We need 1,600 a year of a part that presses a flat strip heater, 64 mm wide, 240 mm long and 8 mm thick, evenly against the wall of an oven chamber, since any length that lifts off overheats. Two M6 studs on the heater's centre line, 90 mm either side of its middle, come through it and stand 9 mm above its outer face, where they take flange nuts of 14.2 mm diameter. Insulation lies 14 mm above that face and other parts begin 36 mm from the centre line; the heater's surface may reach about 330 °C in still air.

Two nuts 180 mm apart have to press on a heater 240 mm long, so the part between them must be stiff. A flat 1.2 mm strip would bow up in the middle. With its long edges turned up into a channel 10 mm high, the same sheet has a second moment of area of about 560 mm⁴ against 9 mm⁴, some 60 times as much.

The channel is as wide as the heater, 64 mm, and 230 mm long, so it leaves only 5 mm uncovered at each end. Its flanges point away from the heater and end 4 mm below the insulation. The nuts sit between them with room for a socket.

Stainless 304 stands 330 °C without a coating that could burn off. Laser and brake suit 1,600 a year without a press tool. The 7 mm holes give the studs 0.5 mm all round for differences in growth.

CAD program (build123d, mm):

```python
"""Heater brace."""

from build123d import *

BOTH = (-1, 1)
CLEAR_M6 = 7
SKIN = 1.2
HEATER_W = 64
BRACE_L, BRACE_STUDS = 230, [Pos(0, s * 90) for s in BOTH]


def fold(plane, points, t, length):
    """Sheet of thickness t, bent at a radius of t along a centre line, centred on the plane."""
    here, *corners = map(Vector, points)
    with BuildPart() as strip:
        with BuildSketch(plane):
            with BuildLine():
                for corner, onward in zip(corners, corners[1:]):
                    start, end = (corner + (p - corner).normalized() * 1.5 * t for p in (here, onward))
                    TangentArc(start, end, tangent=Line(here, start) % 1)
                    here = end
                Line(here, corners[-1])
            trace(line_width=t)
        extrude(amount=length / 2, both=True)
    return strip.part


def channel(width, height, t):
    """Centre line of a U with these outside sizes."""
    x = (width - t) / 2
    return [(-x, height), (-x, t / 2), (x, t / 2), (x, height)]


def pierce(places, d):
    """Holes through the sheet that lies at these places."""
    with Locations(*places):
        Cylinder(d / 2, 14, mode=Mode.SUBTRACT)


with BuildPart() as brace:
    add(fold(Plane.XZ, channel(HEATER_W, 10, SKIN), SKIN, BRACE_L))
    pierce(BRACE_STUDS, CLEAR_M6)

result = brace.part
```
